- Joins the lid of a cable box to its hinge pin. Two leaves carry each lid, which swings open by 180° about an upright axis.
- Lid: steel plate 640 wide, 520 high and 15 thick, or 22 across the box's opening, 49 kg.
- Pin: 11.8 diameter. Its axis lies 15 beyond the lid's edge and 5 in front of the lid's outer face.
- Hinge arms on the box: one under each leaf, with their tops 182 above and 182 below the lid's mid-height. Only the lower arm carries weight.
- Lid bolts, M12: 27.5 in from the hinged edge, at mid-height and at 117 and 234 above and below it. A socket must fit over each.
- When bolted shut, the lid must lie flat on its flameproof joint, with a gap of at most 0.5.
- Load: 480 N down on the lower leaf, and 480 × 335 / 364 = 440 N sideways on each.
- Damp mine air with coal dust.
- 800 a year.

The leaf must hang a 49 kg lid from a pin beside its edge, yet let the bolts alone decide how the lid seats.

It is laser-cut from 12 mm S355 plate and welded to the lid on edge, so the weight bends it across its 12 mm height. The lever from pin to lid edge is 15 mm and the section there is 18 x 12: 480 × 15 / 432 mm³ = 17 MPa.

The tab laps 45 mm onto the lid's face, which gives the weld its length, and tapers from 18 to 10 mm. At its height it stays at least 39 mm from any bolt's axis, so a socket goes on.

The eye is 26 mm across and stays 2.8 mm clear of the lid's edge. Its hole is reamed to 12 mm. The 0.2 mm of play on the pin lets the lid settle flat on its joint when the bolts are tightened, but it can't make up for a leaf welded 1 mm out of place, which could hold the joint open. So the leaves must be welded on with the lid bolted shut on its bare, finished joint and the pins in their arms.

CAD program (build123d, mm):

```python
"""Hinge leaf."""

from build123d import *

HINGE_OUT = 5
HINGE_PIN = 12
HINGE_R = 13
HINGE_T = 12
HINGE_TAB = 60


def drill(plane, spots, d, depth=None):
    """Holes in the piece being built, through or to a depth under the plane."""
    with Locations(*[plane.location * Pos(u, v) for u, v in spots]):
        if depth:
            Cylinder(d / 2, depth, align=(Align.CENTER, Align.CENTER, Align.MAX), mode=Mode.SUBTRACT)
        else:
            Hole(d / 2)


with BuildPart() as part:
    with BuildSketch():
        Circle(HINGE_R)
        Polygon((-HINGE_OUT, 0), (HINGE_R, 0), (HINGE_R, HINGE_TAB / 2), (HINGE_OUT, HINGE_TAB), (-HINGE_OUT, HINGE_TAB), align=None)
    extrude(amount=HINGE_T)
    drill(Plane.XY, [(0, 0)], HINGE_PIN)

result = part.part
```
